- Needed: 200,000 a year, for a robot vacuum that also wipes floors.
- Job: a hard face under the soft foot of the scraper lip, where grit arrives at 0.25 m/s, sometimes damp. It also spreads the clamping of the foot.
- Datum: the floor under the body's centre; x to the rear, z up.
- The foot's underside is flat at z = 9. Its front edge runs at x = -6 to y = ±33.4, then forward and outward at 37.5° to the centre line. It ends at x = -36.8.
- A flexible blade hangs from the foot. Its front face runs at x = 4.45 to y = ±38.5, turns with a radius of 14 and goes on parallel to the foot's front edge. It must stay free to bend.
- 2.2 mm screws pass at (-0.5, 0), (-0.5, ±31) and (-24.2, ±53.3).
- Keep above z = 7.5.

Damp grit would rust plain steel and wear plastic, so this is 304 stainless, polished. I keep it flat: pierced and blanked in one compound die, with nothing to bend. Blanking leaves a burr, which could cut a hand that clears the brushes. This die leaves it all on one face, round the outline and the holes. The strip fits either way up, so that face may end up outward. The strips are therefore tumbled with abrasive stones before they are polished, which takes the burr off and rounds the edges of both faces, holes included, by 0.1 mm.

A thickness of 0.5 mm is enough, because the foot backs it everywhere and the screws are close together. Its underside then lies at z = 8.5.

The outline follows from the lip. The rear edge stops 0.15 mm short of the blade's front face, which leaves the blade free. The front edge runs level with the foot's, so the foot's underside is covered right up to x = -6. That makes the strip 10.3 mm wide, in the middle and along both wings. The knee has a radius of 14 outside and 3.7 inside, which keeps the width constant round the bend.

The holes are 2.5 mm, with more than 3 mm of metal left beside each.

CAD program (build123d, mm):

```python
"""Scraper facing. Here z = 0 is its underside, which lies 8.5 above the floor; x and y are the brief's."""

import math
from build123d import *

DRAFT = 1.0
SMALL_CLEAR = 2.5
SCRAPER_X = 4.3
SCRAPER_TIP = (-36.8, 70)
SCRAPER_WING = 37.5
SCRAPER_W = 10.3
SCRAPER_T = 0.5
SCRAPER_EDGE = 0.1  # radius that tumbling gives the blanked edges
SCRAPER_SCREWS = [(-24.2, -53.3), (-0.5, -31), (-0.5, 0), (-0.5, 31), (-24.2, 53.3)]


def both(half):
    """Points of the right side, and their mirror images on the left."""
    return half + [(p[0], -p[1], *p[2:]) for p in reversed(half)]


def outline(corners):
    """A sketch through corners (x, y) or (x, y, radius)."""
    area = sum(a[0] * b[1] - b[0] * a[1] for a, b in zip(corners, corners[1:] + corners[:1]))
    face = Face(Wire.make_polygon([c[:2] for c in (corners if area > 0 else corners[::-1])]))
    return rounded(face, [c for c in corners if len(c) > 2 and c[2]])


def rounded(sketch, corners):
    face = sketch.faces()[0]
    for x, y, r in corners:
        face = face.fillet_2d(r, [min(face.vertices(), key=lambda v: math.hypot(v.X - x, v.Y - y))])
    return face


def disc(at, d):
    return Face(Wire.make_circle(d / 2, Plane((at[0], at[1], 0))))


def prisms(sketches, z0, z1, draft=DRAFT, true_at=None):
    """Extrusions from z0 to z1 that narrow toward z1 by the draft; they have the sketch's size at z0 or true_at."""
    solids = []
    for face in [f for s in (sketches if isinstance(sketches, list) else [sketches]) for f in s.faces()]:
        solid = Solid.extrude(Pos(0, 0, z0) * face, (0, 0, z1 - z0))
        if draft:
            neutral = Plane((0, 0, z0 if true_at is None else true_at), z_dir=(0, 0, z1 - z0))
            solid = solid.draft([f for f in solid.faces() if abs(f.normal_at().Z) < 1e-6], neutral, draft)
        solids.append(solid)
    return solids


def pad(sketches, z0, z1, draft=DRAFT):
    add(prisms(sketches, z0, z1, draft))


def cones(places, d, z0, z1, draft=DRAFT, true_at=None):
    return prisms([disc(at, d) for at in places], z0, z1, draft, true_at)


def cut(*features):
    add([solid for feature in features for solid in feature], mode=Mode.SUBTRACT)


def holes(places, d, z0, z1, draft=0):
    cut(cones(places, d, z0, z1, draft))


def scraper_line(inset, tip_x=SCRAPER_TIP[0]):
    """The scraper's rear edge, moved forward by inset: its knee and its tip on the right side."""
    slope, wing = math.tan(math.radians(SCRAPER_WING)), math.cos(math.radians(SCRAPER_WING))
    y = lambda x: SCRAPER_TIP[1] - inset / wing - (x - SCRAPER_TIP[0]) * slope
    return (SCRAPER_X - inset, y(SCRAPER_X - inset)), (tip_x, y(tip_x))


def scraper_corners(rear=0, front=SCRAPER_W, tip_x=SCRAPER_TIP[0], ends=(0.6, 2)):
    (knee, tip), (inner_knee, inner_tip) = scraper_line(rear, tip_x), scraper_line(front, tip_x)
    half = [(*knee, 14 - rear), (*tip, ends[0]), (*inner_tip, ends[1]), (*inner_knee, 14 - front)]
    return both(half)


with BuildPart() as facing:
    pad(outline(scraper_corners()), 0, SCRAPER_T, 0)
    holes(SCRAPER_SCREWS, SMALL_CLEAR, 0, SCRAPER_T)
    # both faces, since either may end up outward
    fillet([edge for face in facing.faces().filter_by(Axis.Z) for edge in face.edges()], SCRAPER_EDGE)

result = facing.part
```
